- The middle one of three loose strips that together carry a window drive's stroke round a 90 degree corner.
- Datum: the outer faces of the two legs. The guide's arc is centred 21 mm from both, and the stack's mid-line lies 3.375 mm deep.
- All three strips together may be 0.5 mm thick. The guide is 9.6 mm wide inside at this strip's level, and its lips leave a 6 mm mouth.
- A 4 mm pin clamps the stack on each leg, 60 mm from the corner. Both pins move 19 mm, one toward the corner as the other moves away.
- A fixed plastic web, with a rivet through it, begins 84.5 mm from the corner on each leg, at this strip's level.
- Force on this strip: 67 N in use, 333 N at worst, push and pull, for 10,000 handle cycles.
- The assembler must tell the strips apart; the others carry one mark and three.
- Greased, in damp air; 500,000 a year.

Bending in the arc governs this strip, and strain grows with thickness. At 0.15 mm and a radius of 17.6 mm it is 0.075 / 17.6 = 0.43%, or about 820 MPa. That calls for hard 301 stainless spring strip, which also needs no plating to flake off in the guide.

The width is 9 mm, so each edge reaches 1.5 mm under the lips. Beside the 4.1 mm pin hole 4.9 mm of width remains, which sees 333 / (4.9 x 0.15) = 453 MPa at the worst load.

The holes are 2 x 39 + 17.625 x π/2 = 105.7 mm apart along the strip. Its neighbours differ by about 0.24 mm, so a mix-up would make the stack fight itself; two 1 mm notches in one end identify this one.

The strip runs 4.5 mm past each pin and stops 1 mm short of the fixed web at full travel. Its corners are rounded to 1.5 mm. It is stamped flat and springs into the arc.

CAD program (CadQuery, mm):

```python
"""Middle leaf."""

import cadquery as cq

RUN = 0.15  # running play, a side
RIVET_PLAY = 0.1  # of a hole over its pin before that is set
PLATE_T = 2
CHANNEL_T = 1
CHANNEL_R = 19  # outside of the arc
CHANNEL_FLOOR = PLATE_T + CHANNEL_T
ARC_X = PLATE_T + CHANNEL_R
LEAF_T = 0.15
LEAF_W = 9
LEAF_TAIL = 4.5  # past the pin
LEAF_CORNER_R = 1.5
CODE_D, CODE_PITCH = 1, 2  # notches in one end tell the leaves apart
BAND_TOP = CHANNEL_FLOOR + RUN
PIN_X = 60
PIN_D = 4
PIN_HOLE = PIN_D + RIVET_PLAY


def leaf_depth(layer):
    return BAND_TOP + (layer + 0.5) * LEAF_T


layer = 1

depth, end = leaf_depth(layer), PIN_X + LEAF_TAIL
outer, inner = depth - LEAF_T / 2, depth + LEAF_T / 2

strip = (
    cq.Workplane("XZ")
    .moveTo(end, -outer)
    .lineTo(ARC_X, -outer)
    .tangentArcPoint((outer, -ARC_X), relative=False)
    .lineTo(outer, -end)
    .lineTo(inner, -end)
    .lineTo(inner, -ARC_X)
    .tangentArcPoint((ARC_X, -inner), relative=False)
    .lineTo(end, -inner)
    .close()
    .extrude(LEAF_W / 2, both=True)
    .edges("(|Z and >X) or (|X and <Z)")
    .fillet(LEAF_CORNER_R)
)

# pin holes, one in each leg
top_hole = cq.Workplane("XY").center(PIN_X, 0).circle(PIN_HOLE / 2).extrude(-2 * depth)
side_hole = cq.Workplane("YZ").center(0, -PIN_X).circle(PIN_HOLE / 2).extrude(2 * depth)

notches = (
    cq.Workplane("XY")
    .center(end, 0)
    .pushPoints([(0, (i - layer / 2) * CODE_PITCH) for i in range(layer + 1)])
    .circle(CODE_D / 2)
    .extrude(-2 * depth)
)

result = strip.cut(top_hole).cut(side_hole).cut(notches)
```
